Front door of a 1U sliding fibre tray. Datum: hinge axis and centre plane, with heights up the shut door. Sizes in mm.

- Closes an opening 448 wide, from the axis up to 39. Limits: 450 wide, 40 above the axis. The inner face must stay 1.2 behind the axis.
- Hinges at ±204.5, 24 wide, pin heads included 26. Their leaves lie on the inner face, with M3 screws 6.5 up and 17 apart.
- Opens downward and must hang by itself at 160 to 180 degrees. The fixed leaf's underside, 2.4 below the axis, may serve as a stop. Nothing may sweep more than 5 below the axis near the hinges.
- Polycarbonate latch housings, 19.4 × 29.1, are fixed for good inside at ±176.5, from 5.3 up. Each has a finger tab 10 × 3, 26 up, that comes through the door and moves 5.5 down.
- Room for four port labels.
- Indoors, 4,000 a year.

The latch housings are polycarbonate and stay for good, so the door is polycarbonate too and they can be welded in. It is injection moulded, 448 × 39.7 mm and 3 mm thick, through a wide gate in the top edge.

Seats 0.5 mm deep place the housings. Slots of 10.8 × 9.3 mm let the finger tabs through with their travel. The lower edge is notched round each hinge, and 4 mm holes take heat-set M3 inserts, because screws straight into so thin a plastic wall would strip.

The stop is moulded on as two heels, 22 mm wide, on the outer face opposite the hinges. At 170 degrees their soles lie flat under the fixed leaves and the door hangs there. Every corner of a heel is within 5 mm of the axis, so it clears what lies below. Shallow corner marks on the inner face frame four label fields of 63 × 27 mm.

CAD program (CadQuery, mm):

```python
"""Door. The origin is on the hinges' axis; z points outward."""

from math import cos, radians, sin
import cadquery as cq

SIDES = (-1, 1)
HINGE_X = 204.5
HINGE_HOLES = 17
LEAF_T = 1.2
EYE_R = 1.2
LEAF_GAP = 2.7
DOOR_LEAF = (10.2, 6.5, 3.4)
DOOR_W, DOOR_Y, DOOR_T, DOOR_OPEN = 448, (-0.5, 39.2), 3, 170
DOOR_FACE, DOOR_NOTCH_W = DOOR_T - EYE_R, 33
HEEL_W, HEEL_L, HEEL_H, HEEL_BACK = 22, 4.6, 4.5, (3.1, 3.9)            # within 5 of the axis: it passes over the unit below
LABEL_PITCH, LABEL, LABEL_Y = 65, (63, 27), 21
LATCH_X = 176.5
LATCH_SEAT = 0.5
LATCH_TRAVEL = 5.5
HOUSING_W = 19.4
HOUSING_Y = (5.3, 34.4)
GRIP_Y = 26
GRIP = (10, 3)


def heel_y(z):
    """The heel's sole, which lies under the fixed leaf when the door is open."""
    return (EYE_R + LEAF_T - z * sin(radians(DOOR_OPEN))) / -cos(radians(DOOR_OPEN))


def back():
    """A workplane on the door's back."""
    return cq.Workplane("XY", origin=(0, 0, -EYE_R))


notches = (
    cq.Sketch()
    .push([(s * HINGE_X, (DOOR_Y[0] + LEAF_GAP) / 2) for s in SIDES])
    .trapezoid(DOOR_NOTCH_W, LEAF_GAP - DOOR_Y[0], 50)
    .reset()
)
holes = (
    back()
    .pushPoints([(x * HINGE_X + s * HINGE_HOLES / 2, DOOR_LEAF[1]) for x in SIDES for s in SIDES])
    .circle(4 / 2)                                                  # for M3 inserts
    .extrude(DOOR_T)
)
grips = (
    back()
    .pushPoints([(s * LATCH_X, GRIP_Y - LATCH_TRAVEL / 2) for s in SIDES])
    .rect(GRIP[0] + 0.8, GRIP[1] + LATCH_TRAVEL + 0.8)
    .extrude(DOOR_T)
)
door = (
    back()
    .center(0, sum(DOOR_Y) / 2)
    .box(DOOR_W, DOOR_Y[1] - DOOR_Y[0], DOOR_T, centered=(True, True, False))
    .edges("|Z")
    .fillet(1)
    .cut(back().placeSketch(notches).extrude(DOOR_T))
    .cut(holes)
    .cut(grips)
)

for s in SIDES:
    heel = (
        cq.Workplane("YZ", origin=(s * HINGE_X, 0, 0))
        .polyline([(heel_y(DOOR_FACE), DOOR_FACE), (HEEL_L, DOOR_FACE), HEEL_BACK, (heel_y(HEEL_H), HEEL_H)])
        .close()
        .extrude(HEEL_W / 2, both=True)
    )
    door = door.union(heel)

seats = (
    back()
    .pushPoints([(s * LATCH_X, sum(HOUSING_Y) / 2) for s in SIDES])
    .rect(HOUSING_W + 0.1, HOUSING_Y[1] - HOUSING_Y[0] + 0.1)
    .extrude(LATCH_SEAT)
)
door = door.cut(seats)

# corners of four label fields
for s in SIDES:
    for i in range(4):
        x, y = (i - 1.5) * LABEL_PITCH + s * LABEL[0] / 2, LABEL_Y - s * LABEL[1] / 2
        corner = [(0, 0), (0, 4.5), (-0.8, 4.5), (-0.8, 0.8), (-4.5, 0.8), (-4.5, 0)]
        door = door.cut(back().polyline([(x + s * u, y + s * v) for u, v in corner]).close().extrude(0.2))

result = door
```
